A mower's cutting height is set with a knob on a steep screw, which would run back by itself. This part locks the knob until the user presses it down.

Take the underside of the knob's dial as zero height and the latch's own axis as centre. The knob's axis is 27.2 mm away and its dial has 22 mm radius. Notches in the dial's underside are 2 mm deep and 3.3 mm wide, and run outward from 18 mm radius. The guide is a blind bore, 9.3 mm across, from −0.5 to −15 mm, with a slot 3.1 mm wide toward the knob, which ends 18.2 mm from the knob's axis. A spring of 5.4 mm diameter stands on its floor and gives 4 N at 22 mm length.

The surrounding deck lies at +3 mm; a fingertip must still reach the latch when it is down. A blow to the cutter puts 0.8 N m on the knob. Wet, with grass dust. 30,000 a year.

The latch has to slide freely with dirt and no grease, so I mould it in acetal: a round button, 9 mm across, with one tooth on its side.

The tooth is 3 mm thick and reaches to 18.6 mm from the knob's axis. It stands 2 mm into a notch. The button moves 3 mm before it meets the bore's floor, so the tooth ends 1 mm clear of the dial. The top is at +9 mm and stays 3 mm above the deck when pressed.

At about 20 mm radius, 0.8 N m is 40 N. The tooth has some 10 mm² in shear there, or 4 MPa, and the guide's slot backs it just below the dial.

A pocket from below takes the spring and ends at +7 mm, which gives its 22 mm. The mould parts at the button's waist, and a small flat keeps the gate's stub out of the bore.

The model, in FreeCAD:

```python
"""Height latch. A sprung button beside the knob. Its tooth stands in a notch of the dial, and leaves it while the button is held down.
z counts from the ground under the mower: the dial's underside, the brief's zero, is at z = 200. The knob lies toward +y."""

import math
import FreeCAD as App
import Part
from FreeCAD import Vector

GATE_ROOM = 0.5  # taken off the button's side, for what is left of its gate
DRAFT = math.tan(math.radians(1))
KNOB_Z = 200
LATCH_R, LATCH_D, LATCH_TRAVEL, DETENT_SEAT_Z, LATCH_TOP_Z = 27.2, 9, 3, 185, 209
TOOTH_R, TOOTH_T, TOOTH_DEPTH = 18.5, 3, 2


def across(points, y0, y1):
    """An outline in x and z, extruded from y0 to y1."""
    corners = [Vector(x, y0, z) for x, z in points]
    return Part.Face(Part.makePolygon(corners + corners[:1])).extrude(Vector(0, y1 - y0, 0))


def half_section(*points):
    """An outline in radius and height, to revolve about z."""
    corners = [Vector(r, 0, z) for r, z in points]
    return Part.Face(Part.makePolygon(corners + corners[:1]))


def boss(x, y, root, tip, d, draft=DRAFT * 0.7):
    """A drafted post, d across at its tip."""
    height = abs(tip - root)
    return Part.makeCone(d / 2 + draft * height, d / 2, height, Vector(x, y, root), Vector(0, 0, tip - root))


def rib(y0, y1, root, tip, t=1.6, draft=DRAFT * 0.6):
    """A drafted rib along y from y0 to y1, t thick at its tip."""
    sections = []
    for z in sorted((root, tip)):
        out = draft * abs(tip - z)
        x = t / 2 + out
        corners = [Vector(-x, y0 - out, z), Vector(-x, y1 + out, z), Vector(x, y1 + out, z), Vector(x, y0 - out, z)]
        sections.append(Part.makePolygon(corners + corners[:1]))
    return Part.makeLoft(sections, True, True)


LATCH_Z, LATCH_ROOF_Z = DETENT_SEAT_Z + LATCH_TRAVEL, LATCH_TOP_Z - 2
LATCH_WAIST_Z = LATCH_Z + 6
DETENT_SPRING_D = 5.4

waist, r, flat = LATCH_WAIST_Z, LATCH_D / 2, LATCH_D / 2 - GATE_ROOM
latch = half_section((0, LATCH_Z), (r - 0.4, LATCH_Z), (r - 0.05, LATCH_Z + 0.5), (r, waist), (r - 0.15, LATCH_TOP_Z - 0.6), (r - 0.75, LATCH_TOP_Z), (0, LATCH_TOP_Z)).revolve(Vector(0, 0, 0), Vector(0, 0, 1), 360)
ribs = [rib(r - 1, LATCH_R - TOOTH_R - 0.1, waist, tip, TOOTH_T - 2 * DRAFT * 0.6 * abs(tip - waist)) for tip in (LATCH_Z + 1, KNOB_Z + TOOTH_DEPTH)]
latch = latch.multiFuse(ribs).removeSplitter()
latch = latch.cut(boss(0, 0, LATCH_Z, LATCH_ROOF_Z, DETENT_SPRING_D + 0.2, DRAFT * 0.6))
gate = across([(flat - 0.08, LATCH_Z), (flat, waist), (flat - 0.18, LATCH_TOP_Z), (r + 1, LATCH_TOP_Z), (r + 1, LATCH_Z)], -r, r)
latch = latch.cut(gate.rotated(Vector(0, 0, 0), Vector(0, 0, 1), -90))  # a flat for its gate

result = latch
Part.show(result)
```
